The flap on the right half of a model aircraft's canard turns 25° each way on a 2 mm steel rod. Take the plane of its servo's arm as datum: the bay runs from 206 mm inboard to 50 mm outboard, and the canard steadies the rod with a lug 4 mm wide, 78 mm inboard. The bay's front wall is a 4.6 mm radius about the rod, and the canard's section runs on 35 mm behind it, from about 10 mm thick to a 1 mm edge. In both skins the bay opens 2 mm ahead of the rod, and at the datum a slot 3.7 mm wide in the lower skin reaches 4.4 mm ahead of it for the horn. A link works on a 2 mm pin 18 mm below the rod, with up to 14 N when the servo stalls. Air load at 25 m/s is about 3.4 N. It must move freely without rattling; 12 a year.

Light weight behind the hinge and a true hinge line matter most here. The flap is a hollow sintered PA12 shell with a 0.8 mm skin, 255 mm long, so 0.5 mm is free at each end of the bay. Its nose has a 4 mm radius and turns 0.6 mm clear of the wall. The skin's edges behind the nose stand 4.9 mm from the rod, and at 25° they come within 0.4 mm of the bay's edges.

Nylon straight on the steel rod would be loose from the printer. Each end therefore has a 4.2 mm seat for a reamed bush, and between them the rod runs in a 2.3 mm hole through solid ribs. A notch 5.2 mm wide clears the canard's lug.

The horn is printed on, 2.5 mm thick and over 13 mm long at its root. The stalled servo's 14 N bends it with only about 3 MPa. Its pin hole is reamed to 2 mm, since play there shows directly at the flap. A 4.2 mm bore from end to end opens every cell for the powder.

The part in FreeCAD (millimetres):

```python
"""Elevator right.

The origin is the canard's leading edge at mid span, x forward, y to the left, z up. The plane of the servo's arm
lies 222 out along the right leading edge, which sweeps back 7 degrees. The flap is drawn for the left and mirrored.
"""

import math
import FreeCAD as App
import Part
from FreeCAD import Vector

LEFT, RIGHT = 1, -1
FAR = 1200                                      # reach of a cutting body
SKIN = 0.8
BOND = 0.2                                      # glue line
TRAILING_EDGE = 1.0
CANARD_SWEEP = 7
CANARD_CHORD, CANARD_T, CANARD_CAMBER = 102, 13.5, 1
CANARD_SPAN = 278                               # length of one half, from the centre
ELEVATOR_HINGE, ELEVATOR_Y = (-66.5, 222, 0.8), (16, 272)       # along the swept leading edge
ROD_D = 2
NOSE_R, COVE, END_GAP, KNUCKLE_R, KNUCKLE_W = 4, 0.6, 0.5, 2.4, 4
HINGE_BUSH = (4, 4)
HORN = 18
HORN_T = 2.5
PIN_D = 2


def sin(degrees):
    return math.sin(math.radians(degrees))


def cos(degrees):
    return math.cos(math.radians(degrees))


def block(x=(-FAR, FAR), y=(-FAR, FAR), z=(-FAR, FAR)):
    """A box between limits."""
    low, high = zip(*(sorted(limits) for limits in (x, y, z)))
    return Part.makeBox(*(b - a for a, b in zip(low, high)), Vector(*low))


def rod(d, start, end):
    """A cylinder from point to point."""
    way = Vector(*end) - Vector(*start)
    return Part.makeCylinder(d / 2, way.Length, Vector(*start), way)


def both(half):
    return (-half, half)


def camber_line(share):
    """Height of the mean line, 1 at its crest at 40% of the chord."""
    return 1 - ((share - 0.4) / (0.4 if share < 0.4 else 0.6)) ** 2


def airfoil(chord, thick, camber, wall=0.0, drop=0.0, last=1.0):
    """A NACA four-digit section in the xz plane: nose at the origin, tail toward -x and lower by drop.
    With a wall it is the room inside, which ends at the share `last` of the chord."""
    def spot(share, way):
        half = 5 * thick * (0.2969 * share ** 0.5 - 0.126 * share - 0.3516 * share ** 2 + 0.2843 * share ** 3 - 0.1036 * share ** 4)
        return Vector(-chord * share, 0, camber * camber_line(share) - drop * share + way * (half + share * TRAILING_EDGE / 2))

    count, spots = 11, []
    for k in range(-count, count + 1):
        at = lambda j: spot(last * (1 - cos(75 * min(abs(j), count) / count)) / (1 - cos(75)), math.copysign(1, j))
        run = (at(k + 0.05) - at(k - 0.05)).normalize()
        spots.append(at(k) + Vector(-run.z, 0, run.x) * wall)
    curve = Part.BSplineCurve()
    curve.interpolate(Points=spots, Parameters=[float(k) for k in range(len(spots))])
    return Part.Wire([curve.toShape(), Part.LineSegment(spots[-1], spots[0]).toShape()])


def canard_body(y0=0, y1=CANARD_SPAN, wall=0.0):
    """The left half, in the canard's own axes."""
    along = Vector(-sin(CANARD_SWEEP) / cos(CANARD_SWEEP), 1, 0)
    section = Part.Face(airfoil(CANARD_CHORD, CANARD_T, CANARD_CAMBER, wall, last=0.88 if wall else 1))
    return section.translated(along * y0).extrude(along * (y1 - y0))


def elevator_hinge(side):
    x, y, z = ELEVATOR_HINGE
    sweep = App.Placement(Vector(0, 0, 0), App.Rotation(Vector(0, 0, 1), side * CANARD_SWEEP))
    return sweep * App.Placement(Vector(x, side * y, z), App.Rotation())


def nose_prism(radius, lip, span):
    """All behind a surface's round nose, in the hinge's axes."""
    y = span[0]
    h = math.sqrt(radius ** 2 - lip ** 2)
    low, high = Vector(lip, y, -h), Vector(lip, y, h)
    nose = Part.Arc(low, Vector(radius, y, 0), high).toShape()
    back = Part.makePolygon([high, Vector(lip, y, 20), Vector(-60, y, 20), Vector(-60, y, -20), Vector(lip, y, -20), low])
    return Part.Face(Part.Wire([nose] + back.Edges)).extrude(Vector(0, span[1] - y, 0))


def bush_seats(ends):
    """For a hinge bush at each end, from y to y."""
    return [rod(HINGE_BUSH[0] + BOND, (0, a, 0), (0, b, 0)) for a, b in ends]


def surface_bushes(span):
    return [(span[0] + END_GAP, span[0] + END_GAP + HINGE_BUSH[1]), (span[1] - END_GAP, span[1] - END_GAP - HINGE_BUSH[1])]


def control_surface(outer, inner, hinge, span):
    """A hollow flap with a round nose, a bush for the hinge rod at each end, ribs that steady the rod between them, and a horn.
    It is in the hinge's axes."""
    y0, y1 = span[0] + END_GAP, span[1] - END_GAP
    notch = [(y0 + y1) / 2 + half for half in both(KNUCKLE_W / 2 + COVE)]
    ribs = [(y0, y0 + HINGE_BUSH[1] + 1), (y1 - HINGE_BUSH[1] - 1, y1), (-2, 2), (notch[0] - 3, notch[1] + 3)]

    to_hinge = hinge.inverse().toMatrix()
    outer, inner = outer.transformed(to_hinge), inner.transformed(to_hinge)

    room = nose_prism(NOSE_R - SKIN, -0.5 - SKIN, (y0, y1)).common(inner)
    for rib in ribs:
        room = room.cut(block(y=rib))

    corners = [(-14, -2), (-2.4, -HORN - 1), (2.6, -HORN + 0.5), (-0.6, -2), (-14, -2)]
    outline = Part.makePolygon([Vector(x, -HORN_T / 2, z) for x, z in corners])
    horn = Part.Face(outline).extrude(Vector(0, HORN_T, 0))
    horn = horn.fuse(rod(2 * 2.8, (0, -HORN_T / 2, -HORN), (0, HORN_T / 2, -HORN))).removeSplitter()
    horn = horn.cut(rod(PIN_D, (0, -HORN_T, -HORN), (0, HORN_T, -HORN)))

    flap = nose_prism(NOSE_R, -0.5, (y0, y1)).common(outer)
    flap = flap.cut(room)
    flap = flap.fuse(horn).removeSplitter()
    flap = flap.cut(block((-KNUCKLE_R - COVE, 20), notch))
    flap = flap.cut(rod(ROD_D + 0.3, (0, y0, 0), (0, y1, 0)))
    for seat in bush_seats(surface_bushes(span)):
        flap = flap.cut(seat)
    flap = flap.cut(rod(4.2, (-6.3, y0, -0.4), (-6.3, y1, -0.4)))
    return flap.removeSplitter()


ELEVATOR_SPAN = tuple(y - ELEVATOR_HINGE[1] for y in ELEVATOR_Y)
side = RIGHT
part = control_surface(canard_body(-20), canard_body(-20, wall=SKIN), elevator_hinge(LEFT), ELEVATOR_SPAN)
if side == RIGHT:
    part = part.mirror(Vector(0, 0, 0), Vector(0, 1, 0))

result = part.transformed(elevator_hinge(side).toMatrix())
Part.show(result)
```
